The part wanted here carries the seal in a toy water cylinder with a 10 mm bore. All positions are from the middle of the sealing ring, toward the rod.

The ring is soft silicone, 6.5 mm inside with a 2 mm cord, and should be squeezed about 15 %. A separate guide, bored 6.52 mm at its mouth and narrowing by 1 degree a side, is pressed on from the rod's side. Its flange closes the ring's groove at 1.2 mm, and its bore ends at 9.4 mm. The rod's shoulder stops at 10.7 mm. From there a split end, 3.6 mm in diameter, reaches back to 2.8 mm. It has two barbs with square backs at 4.6 mm, 4.4 mm over their crests and 2.2 mm wide. On the water side there are 4.9 mm of room.

Pressure reaches 4 bar when the toy is forced, and suction may pull with 10 N. Stroke 22.5 mm. Make 200,000 a year.

A seam across the ring's seat would leak. So the piston is moulded in ABS along its own axis, with only one flange. The ring slips on from the open side, and the guide closes the groove.

The seat is 6.6 mm in diameter. In a 10 mm bore that leaves 1.7 mm for a 2 mm cord, a squeeze of 15 %. The head is 9.7 mm across and 1.6 mm thick, and ends 2.8 mm ahead of the ring's middle, well within the room. At 4 bar it takes 31 N.

Behind the ring a stem runs on for the guide. It holds a blind 3.8 mm socket for the rod, closed by a 1.4 mm floor, so that no water passes.

Two side windows, 2.6 mm wide, let the rod's barbs spring out. They reach 0.2 mm past the barbs' backs, so the latch still closes when the mouldings scatter. They lie on the dry side of the ring, where openings do no harm.

CAD program (FreeCAD, mm):

```python
"""Piston. Head and stem, along z, which counts from the head's wet face toward the rod; the ring's middle is at z = 2.8. The ring's seat is a plain round that no parting crosses."""

import math
import FreeCAD as App
import Part
from FreeCAD import Vector

SKIN = 1.4
DRAFT = 1
LEAD_IN = 0.3
BARB_L = 1.8
BARB_GAP = 0.1
BORE_D = 10
PISTON_L = 13.5
RING_AT = 2.8
GROOVE_D = 6.6
RING_CORD = 2
PISTON_D, GLAND_L, GUIDE_END = BORE_D - 0.3, RING_CORD + 0.4, 1.3
ROD_SOCKET_D = 3.8
ROD_GRIP = 6
ROD_FLATS = 2.2
ROD_BARB_ROOM = 0.2  # past the square backs of its barbs, so that they spring out into the piston's windows


def turned(profile):
    """Revolves a profile of (r, z) about the z axis."""
    points = [Vector(x, 0, z) for x, z in profile]
    face = Part.Face(Part.makePolygon(points + points[:1]))
    return face.revolve(Vector(0, 0, 0), Vector(0, 0, 1), 360)


def slope(length, angle=DRAFT):
    return abs(length) * math.tan(math.radians(angle))


def barb_window(way, reach):
    """The room for one of the rod's barbs, on the dry side of the ring."""
    catch = PISTON_L - ROD_GRIP - BARB_GAP + ROD_BARB_ROOM
    width, height = ROD_FLATS + 0.4, BARB_L + 0.2
    y0, y1 = sorted((way * 1.2, way * reach))
    return Part.makeBox(width, y1 - y0, height, Vector(-width / 2, y0, catch - height))


r, stem_r, socket = PISTON_D / 2, GROOVE_D / 2, ROD_SOCKET_D / 2
flank, end = RING_AT - GLAND_L / 2, PISTON_L - GUIDE_END
root, tail = stem_r + slope(RING_AT - flank), stem_r - slope(end - LEAD_IN - RING_AT)
piston = turned([(0, 0), (r - 0.4, 0), (r - 0.02, 0.4), (r, flank), (root, flank), (tail, end - LEAD_IN), (tail - LEAD_IN, end),
                 (socket + 0.15, end), (socket + 0.05, end - 0.15), (socket, PISTON_L - ROD_GRIP), (socket - 0.15, SKIN), (0, SKIN)])
for way in (1, -1):
    piston = piston.cut(barb_window(way, r))

result = piston
Part.show(result)
```
